A landing skid is held under each leg of a spraying drone by a two-part clamp. This is the lower part, nearest the ground.

- Skid: 20 mm tube, not drilled. Its axis is the datum.
- Upper part: a 32 mm round face, 0.3 mm above the axis, with two M3 threads, 7.5 mm deep, 13 mm either side of it.
- The ground lies 17.5 mm below the axis while the skid's foam is uncrushed, and the clamp leans 12 degrees to it.
- Foam pads begin 43 mm from the leg along the skid.
- It must stop the skid sliding under 65 N of drag, and let a worn skid be changed with a hex key.
- Screw heads must be kept off the ground.
- 600 pieces a year; mud, stones and rinse water.

Room below is the tight limit. The cap reaches 12.5 mm below the axis, which leaves 2.5 mm of metal under the skid. With its edges rounded to 6 mm, it clears level ground by about 4 mm at the 12 degree lean.

The screw heads sit in seats 6 mm below the axis, so they end at 9 mm, behind the cap's back. The seats are 6 mm wide and open at the sides, so mud can wash out. M3 x 12 screws then reach 5.7 mm into the upper part.

The flat stops 0.3 mm short of the axis, so all the screw force goes into the skid. At a friction coefficient of 0.2 on both halves, 65 N needs only 163 N of squeeze.

It is milled from 6061-T6 flat bar, 20 mm long, the outline first and then the screw seats.

The part in build123d (millimetres):

```python
"""Skid cap. About the skid's axis, along X, with its back up."""

from build123d import *

CLEAR = {3: 3.4, 4: 4.5, 5: 5.5}
SKID_D = 20
SADDLE_D = 32
SADDLE_GAP = 0.3
SKID_CAP_L, SKID_CAP_H, SKID_CAP_BACK, SKID_SCREW_X, SKID_SEAT, SKID_SEAT_W = 20, 12.5, 14, 13, 6, 6
CUT = Mode.SUBTRACT

half = [(SADDLE_D / 2, SADDLE_GAP), (SADDLE_D / 2, SKID_SEAT), (SKID_CAP_BACK / 2, SKID_CAP_H)]
with BuildPart() as cap:
    with BuildSketch(Plane.YZ) as side:
        Polygon(*half, *[(-y, z) for y, z in reversed(half)], align=None)
        fillet(side.vertices().group_by(Axis.Y)[-1], 6)
        Circle(SKID_D / 2, mode=CUT)
    extrude(amount=SKID_CAP_L / 2, both=True)
    with BuildSketch(Plane.XY.offset(SKID_SEAT)):
        for s in (-1, 1):
            SlotCenterPoint((0, s * SADDLE_D / 2), (0, s * SKID_SCREW_X), SKID_SEAT_W)
    extrude(amount=SKID_CAP_H, mode=CUT)
    with GridLocations(0, 2 * SKID_SCREW_X, 1, 2):
        Hole(CLEAR[3] / 2)

result = cap.part
```
